One swinging plate carries a sweeping roller's driven end, its motor and its belt. The datum is the pivot's centre on the inner face; x to the rear, y up, in mm.

- Pivot: end of a 30 mm shaft, with M8 threads at (±8, 0) and two 6 mm dowels at (0, ±10).
- Roller bearing housing, inner face: (195, −122), spigot 56, three M6 threads on a 74 circle, one at the top.
- Motor, inner face: nominally (15, 117), 299.4 from the roller's axis; flange 105, four M6 threads on an 85 circle, square to the belt line. Its 70 mm spigot, 2.5 high, sits in a separate 3 mm seat, which lies between flange and plate and slides with the motor. Pulley flange: 33.5. The belt must be slipped on and tightened.
- Belt guard: two posts with M6 screws, on the line from roller to motor, 110 and 205 from the roller, outer face.
- Lift: a boss welded to the outer face, with an 11.7 mm spigot, at (−139.5, −12); 750 N at most, square to the lever, 28 mm outside that face.
- Dust and wet. 100 a year.

All the interfaces lie in one plane, so a flat plate is enough. I cut it from 8 mm S235, drawn tight round pivot, bearing and motor, with a tapering lever for the lift. The lever leaves the main plate about 30 mm from the pivot: there 750 N × 0.11 m makes 83 N m, and the section, 51 mm deep, sees about 24 MPa. The push also runs 32 mm from the middle of the plate's thickness and twists the lever with 24 N m: about 25 MPa of shear there and 40 MPa beside the boss, which S235 bears easily.

The thickness serves the holes: the guard's M6 screws go straight into 8 mm of thread, and the dowels are pressed into the same depth. Their holes are reamed together with the shaft's, so that each pair lines up.

The motor's four holes are slots along the belt line, with 4 mm toward the roller to slip the belt on and 2 mm away from it to tighten. The opening for its shaft is 36 mm wide, which passes the pulley, so the motor comes off with its pulley on. The bearing's spigot has a 56.5 mm hole. The plate is powder coated.

The model, in FreeCAD:

```python
"""Drive arm."""

import math
import FreeCAD as App
import Part
from FreeCAD import Vector

Z = Vector(0, 0, 1)
CLEAR = {3: 3.4, 4: 4.5, 5: 5.5, 6: 6.6, 8: 9, 10: 11, 12: 12.3, 16: 16.5, 22: 22.3}  # clearance holes, ISO 273; panel holes


def sin(degrees):
    return math.sin(math.radians(degrees))


def cos(degrees):
    return math.cos(math.radians(degrees))


def ring(count, diameter, start=0):
    """Points on a pitch circle."""
    return [(diameter / 2 * cos(start + 360 * k / count), diameter / 2 * sin(start + 360 * k / count)) for k in range(count)]


ROLLER_D = 280
ROLLER_Y = 740
ROLLER_Z = ROLLER_D / 2
PIVOT_Y = 545
PIVOT_Z = 262
PIVOT_SCREWS = ring(2, 16)
PIVOT_DOWELS = ring(2, 20, 90)
DOWEL_TIGHT = 5.98
ARM_T = 8
ARM_END = (ROLLER_Y - PIVOT_Y, ROLLER_Z - PIVOT_Z)
LEVER = (140 * cos(185), 140 * sin(185))  # the actuator's pin on the drive arm
CARTRIDGE_SCREWS = ring(3, 74, 90)
BELT_PITCH = 5
BELT_TEETH = 166
BELT_ANGLE = 127
PULLEY_TEETH = (72, 18)
ROLLER_MOTOR_SCREWS = ring(4, 85, 45)
GUARD_POSTS = (110, 205)
BOSS_HOLE = 12  # locates a welded boss


def hull(*circles):
    """The outline drawn tight round circles (x, y, radius), given anticlockwise."""
    following = circles[1:] + circles[:1]
    runs = []
    for (x0, y0, r0), (x1, y1, r1) in zip(circles, following):
        out = math.degrees(math.atan2(y1 - y0, x1 - x0) - math.acos((r0 - r1) / math.hypot(x1 - x0, y1 - y0)))
        runs.append((Vector(x0 + r0 * cos(out), y0 + r0 * sin(out), 0), Vector(x1 + r1 * cos(out), y1 + r1 * sin(out), 0), out))
    edges = []
    for (a, b, out), (c, _, turned), (x, y, r) in zip(runs, runs[1:] + runs[:1], following):
        middle = out + (turned - out) % 360 / 2
        edges.append(Part.LineSegment(a, b).toShape())
        edges.append(Part.Arc(b, Vector(x + r * cos(middle), y + r * sin(middle), 0), c).toShape())
    return Part.Face(Part.Wire(edges))


def holes(points, diameter, reach=15):
    """Holes square to the XY plane, as far as reach to each side of it."""
    return [Part.makeCylinder(diameter / 2, 2 * reach, Vector(x, y, -reach)) for x, y in points]


def window(face, reach=15):
    """Cuts an outline through the sheet that it lies on."""
    return face.translated(Z * -reach).extrude(Z * (2 * reach))


PULLEY_R = [teeth * BELT_PITCH / (2 * math.pi) for teeth in PULLEY_TEETH]
BELT_CENTRES = BELT_TEETH * BELT_PITCH / 3
for _ in range(20):  # the distance at which the belt is taut
    BELT_LEAN = math.asin((PULLEY_R[0] - PULLEY_R[1]) / BELT_CENTRES)
    BELT_CENTRES = (BELT_TEETH * BELT_PITCH - math.pi * sum(PULLEY_R) - 2 * BELT_LEAN * (PULLEY_R[0] - PULLEY_R[1])) / (2 * math.cos(BELT_LEAN))


def on_belt(along, aside=0):
    """A point of the drive arm, measured from the roller toward the motor."""
    return ARM_END[0] + along * cos(BELT_ANGLE) - aside * sin(BELT_ANGLE), ARM_END[1] + along * sin(BELT_ANGLE) + aside * cos(BELT_ANGLE)


def arm_holes():
    cuts = holes(PIVOT_SCREWS, CLEAR[8])
    cuts += holes(PIVOT_DOWELS, DOWEL_TIGHT)
    cuts += holes([ARM_END], 56.5)
    cuts += holes([(ARM_END[0] + x, ARM_END[1] + y) for x, y in CARTRIDGE_SCREWS], CLEAR[6])
    return cuts


def make_drive_arm():
    arm = hull((0, 0, 30), (*ARM_END, 48), (*on_belt(BELT_CENTRES), 60)).extrude(Z * ARM_T)
    arm = arm.fuse(hull((*LEVER, 16), (0, 0, 28)).extrude(Z * ARM_T)).removeSplitter()
    cuts = arm_holes()
    for u, v, wide in [(0, 0, 36), *((u, v, CLEAR[6]) for u, v in ROLLER_MOTOR_SCREWS)]:  # slots that tighten the belt
        cuts.append(window(hull(*((*on_belt(BELT_CENTRES + u + play, v), wide / 2) for play in (-4, 2)))))
    cuts += holes([on_belt(along) for along in GUARD_POSTS], 6)  # M6
    cuts += holes([LEVER], BOSS_HOLE)
    return arm.cut(cuts).removeSplitter()


result = make_drive_arm()
Part.show(result)
```
